Inside the hollow beam of a bench vise, this piece turns the screw's rotation into grip. It stands on the tunnel floor of the vise body. Datum: floor level, at the centre of a 24 mm hole through the 21 mm thick floor; x points toward the user.

1. Screw: Tr20 x 4 right-hand, axis 29.5 mm up. It pulls forward with 12 kN in use and 41 kN at worst.
2. With the vise shut, full thread starts at x 23.5; wide open, the screw's tip is at x -28.5. At least 30 mm must stay engaged.
3. M12 bolt from below at x -44, reaching 16.5 mm above the floor, preloaded to 33 kN.
4. The beam passes over: 33 mm clear width up to 12 mm high, 48 mm from 18 mm, roof at 58.5 mm.
5. Before the bolt is tightened, the piece must find its own line with the screw.

20,000 are needed yearly, for greased indoor use.

Thrust and alignment are separated here. A round peg, 23.9 mm across and 10 mm long, takes the pull in the floor hole: 41 kN over 449 mm² is 91 MPa of shear. Being round, it also lets the nut swing until the screw has lined it up.

The pull acts 34.5 mm above the middle of the peg and tips the nut about its front edge. The bolt, 60 mm behind that edge, then sees 41 x 34.5 / 60 = 24 kN, below its 33 kN preload. The foot is 17 mm thick at the bolt's thread and 28 mm wide, leaving 2.5 mm to each side of the beam. A low heel continues to the rear.

The barrel is 32 mm across and 48 mm long, from x -32 to 16, so the wide-open screw still enters by 44.5 mm. Ductile iron is cast with the barrel solid; sole and peg are milled, then the barrel is bored and threaded and the piece oiled.

The part in CadQuery (millimetres):

```python
"""Screw nut. The origin lies 34 mm behind the peg's axis and 48 mm below the tunnel floor, so the brief's datum is at (34, 0, 48)."""

import math
import cadquery as cq

DRAFT, STOCK, EDGE = 1.5, 2.5, 2  # draft angle, machining stock, outside radius
COVE = 5
FLOOR_Z = 48
JAW_FRONT = 147.5
SCREW_Z = 77.5
CHAMFER = 1
SCREW_L = 294
PITCH = 4
FLANK = 30
HANDLE_TILT = 10
NUT_REAR, NUT_HEEL_TOP = -54.5, 54
NUT_FRONT, NUT_FOOT_TOP, NUT_W, NUT_RAMP = 50, 65, 28, 12
NUT_L, NUT_D, NUT_BORE, NUT_ROOT_D, NUT_ROOT_W, NUT_MOUTH_D = 48, 32, 16, 20.5, 1.4, 21
TURN_JOINT = 45  # angle from +x at which the groove's turns meet, clear of the nut's rear face
PEG_X = 34
PEG_D = 23.9
PEG_L = 10
BOLT_X = -10
BOLT_M = 12
FAR = 400  # beyond every piece


def tan(degrees):
    return math.tan(math.radians(degrees))


def outline(corners):
    """A sketch from (x, y, radius) corners."""
    points = [c[:2] for c in corners]
    sketch = cq.Sketch().polygon(points + points[:1])
    for x, y, radius in corners:
        if radius:
            sketch = sketch.vertices(cq.selectors.NearestToPointSelector((x, y, 0))).fillet(radius).reset()
    return sketch


def slab(corners, width):
    """The near half of a side outline, drafted from the parting on the middle plane."""
    return cq.Workplane("XZ").placeSketch(outline(corners)).extrude(width / 2, taper=DRAFT)


def thread_groove(root_d, root_w, open_d, start, turns):
    """Turns of a right-hand trapezoidal groove about the screw axis; its middle passes +x at z = start."""
    open_w = root_w + abs(open_d - root_d) * tan(FLANK / 2)
    helix = cq.Wire.makeHelix(PITCH, PITCH, root_d / 2)
    turn = (
        cq.Workplane("XZ")
        .polyline([(root_d / 2, -root_w / 2), (open_d / 2, -open_w / 2), (open_d / 2, open_w / 2), (root_d / 2, root_w / 2)])
        .close()
        .sweep(cq.Workplane(obj=helix), isFrenet=True)
        .val()
    )
    first = start + PITCH * TURN_JOINT / 360
    return cq.Workplane("XY").newObject(
        [turn.moved(SCREW_AXIS * cq.Location((0, 0, first + k * PITCH), (0, 0, 1), TURN_JOINT)) for k in range(turns)]
    )


def nut_casting():
    """The nut with a solid barrel, stock on its sole and front, and a square pad for the peg."""
    rear, front, sole, end, shoulder = NUT_FRONT - NUT_L, NUT_FRONT + STOCK, FLOOR_Z - STOCK, FLOOR_Z - PEG_L - STOCK, BOLT_X - BOLT_M
    fore, aft = PEG_X + PEG_D / 2 + STOCK, PEG_X - PEG_D / 2 - STOCK
    barrel = (
        cq.Workplane("YZ", origin=(0, 0, SCREW_Z))
        .circle(NUT_D / 2)
        .extrude(FAR)
        .intersect(slab([(rear, 0, 0), (front, 0, 0), (front, FAR, 0), (rear, FAR, 0)], 2 * NUT_D))
    )
    foot = slab([(NUT_REAR, sole, EDGE), (aft, sole, EDGE), (aft, end, EDGE), (fore, end, EDGE), (fore, sole, EDGE), (front, sole, EDGE), (front, SCREW_Z, 0), (rear, SCREW_Z, 0),
                 (rear, NUT_FOOT_TOP, EDGE), (shoulder, NUT_FOOT_TOP, COVE), (shoulder - NUT_RAMP, NUT_HEEL_TOP, COVE), (NUT_REAR, NUT_HEEL_TOP, EDGE)], NUT_W)
    return barrel.union(foot).mirror("XZ", union=True)


SCREW_AXIS = cq.Location(cq.Plane((0, 0, SCREW_Z), (0, 1, 0), (1, 0, 0)))  # z along the screw
THREAD_START = -SCREW_L - PITCH  # where the screw's groove passes its +x
NUT_START = NUT_FRONT - NUT_L - 2 * PITCH + (JAW_FRONT + THREAD_START + PITCH * (0.5 - HANDLE_TILT / 360) - NUT_FRONT + NUT_L) % PITCH

machined = cq.Workplane("XY", origin=(NUT_FRONT - FAR, 0, FLOOR_Z)).box(FAR, FAR, FAR, centered=(False, True, False))
peg = (
    cq.Workplane("XY", origin=(PEG_X, 0, FLOOR_Z))
    .circle(PEG_D / 2)
    .extrude(-PEG_L)
    .faces("<Z")
    .edges()
    .chamfer(CHAMFER / 2)
)
bolt_hole = cq.Workplane("XY", origin=(BOLT_X, 0, FLOOR_Z)).circle(BOLT_M / 2).extrude(FAR, both=True)

nut = nut_casting().intersect(machined).union(peg).cut(bolt_hole)
nut = nut.copyWorkplane(cq.Workplane("YZ", origin=(NUT_FRONT, 0, SCREW_Z))).cskHole(NUT_BORE, NUT_MOUTH_D, 90)
nut = nut.cut(thread_groove(NUT_ROOT_D, NUT_ROOT_W, NUT_BORE - 0.4, NUT_START, NUT_L // PITCH + 3))

result = nut
```
